A robot car for classrooms runs on smooth floors and needs grip. Please design its tyre.

The hub offers a cylindrical bed 49.4 mm in diameter and 21.4 mm wide, between two flanges up to 53.6 mm in diameter. Over the flanges the hub is 25 mm wide. The axle runs 33.5 mm above the floor, and that height sets the car's level and speed.

Each wheel carries up to 5 N and passes on up to 80 N mm from a stalled motor. Pupils fit the tyre by hand, without glue, and it must not creep off sideways. Two go into each of 5,000 kits a year.

Grip and fitting by hand both call for a soft, stretchy material, so this is moulded TPE. At 10,000 a year the mould is justified.

The free bore is 48.4 mm on a 49.4 mm bed, a stretch of 2%, and friction carries the torque: 80 / 33.5 = 2.4 N at the tread. The feet fill the 21.4 mm between the flanges, so the tyre cannot walk sideways. Above the flanges the sides reach out to 24 mm overall.

A solid ring would be heavy and slow to cool. I leave it hollow and open towards the hub, with a 2 mm wall under the tread, so the soft shell can be stripped off its core. The tread is only 0.8 mm deep: a centre rib, 24 rows of chevrons and shoulder blocks. The crown is rounded and reaches 67 mm across at the middle.

CAD program (FreeCAD, mm):

```python
"""Tyre. A hollow shell with a centre rib, chevrons and shoulder blocks; z = 0 is its middle plane."""

import math

import FreeCAD as App
import Part
from FreeCAD import Vector

SIDES = (-1, 1)
WHEEL_R = 33.5
WHEEL_W = 25
RIM_R = 24.7
FLANGE_R = 26.8
FLANGE = 1.8
TYRE_W, TREAD_ROWS, TREAD = 24, 24, 0.8
TYRE_WALL, STRETCH = 2, 0.5

ORIGIN, AXIS = Vector(0, 0, 0), Vector(0, 0, 1)


def tyre_ring(crown, half_width, shoulder):
    # centre of the shoulder arc, and the point where it runs into the crown
    y = half_width - shoulder
    x = math.sqrt((crown - shoulder) ** 2 - y**2)
    scale = crown / (crown - shoulder)
    # middle of the shoulder arc
    angle = (math.atan2(y, x) + math.pi / 2) / 2
    mid_x = x + shoulder * math.cos(angle)
    mid_y = y + shoulder * math.sin(angle)

    bottom, top = Vector(x, 0, -half_width), Vector(x, 0, half_width)
    crown_bottom = Vector(x * scale, 0, -y * scale)
    crown_top = Vector(x * scale, 0, y * scale)
    sides = Part.makePolygon([
        top,
        Vector(RIM_R - STRETCH, 0, half_width),
        Vector(RIM_R - STRETCH, 0, -half_width),
        bottom,
    ])
    arcs = [
        Part.Arc(bottom, Vector(mid_x, 0, -mid_y), crown_bottom),
        Part.Arc(crown_bottom, Vector(crown, 0, 0), crown_top),
        Part.Arc(crown_top, Vector(mid_x, 0, mid_y), top),
    ]
    profile = Part.Wire(sides.Edges + [arc.toShape() for arc in arcs])
    return Part.Face(profile).revolve(ORIGIN, AXIS, 360)


half, bead = TYRE_W / 2, WHEEL_W / 2 - FLANGE

shoulder_blocks = []
for side in SIDES:
    block = Part.makeBox(
        4, 6.4, 4.6, Vector(WHEEL_R - 3.8, -2 - 6.4 / 2, 9.3 * side - 4.6 / 2)
    )
    edges = [edge for edge in block.Edges if edge.BoundBox.XLength > 1]
    shoulder_blocks.append(block.makeFillet(0.7, edges))

outline = [(-1.5, 1), (5, 1), (1.5, 6), (-5, 6), (-1.5, 1)]
chevron = Part.Face(
    Part.makePolygon([Vector(WHEEL_R - 2.4, y, z) for y, z in outline])
).extrude(Vector(4, 0, 0))
chevrons = [chevron, chevron.mirror(ORIGIN, AXIS)]

# the seam of the envelope is turned to the far side, clear of the blocks
envelope = tyre_ring(WHEEL_R, half, 1.5).rotated(ORIGIN, AXIS, 180)
blocks = [block.common(envelope) for block in shoulder_blocks + chevrons]
tread = [
    block.rotated(ORIGIN, AXIS, row * 360 / TREAD_ROWS)
    for row in range(TREAD_ROWS)
    for block in blocks
]

rib = Part.makeCylinder(WHEEL_R, 0.8, Vector(0, 0, -0.4)).cut(
    Part.makeCylinder(WHEEL_R - 2 * TREAD, 0.8, Vector(0, 0, -0.4))
)
bead_seats = [
    Part.makeCylinder(FLANGE_R + 0.1, 2, Vector(0, 0, side * (bead + 1) - 1))
    for side in SIDES
]
tyre = tyre_ring(WHEEL_R - TREAD, half, 0.6).fuse(rib)
tyre = tyre.cut(tyre_ring(WHEEL_R - TREAD - TYRE_WALL, bead - 1.4, 1))
for seat in bead_seats:
    tyre = tyre.cut(seat)
tyre = tyre.multiFuse(tread)

result = tyre
Part.show(result)
```
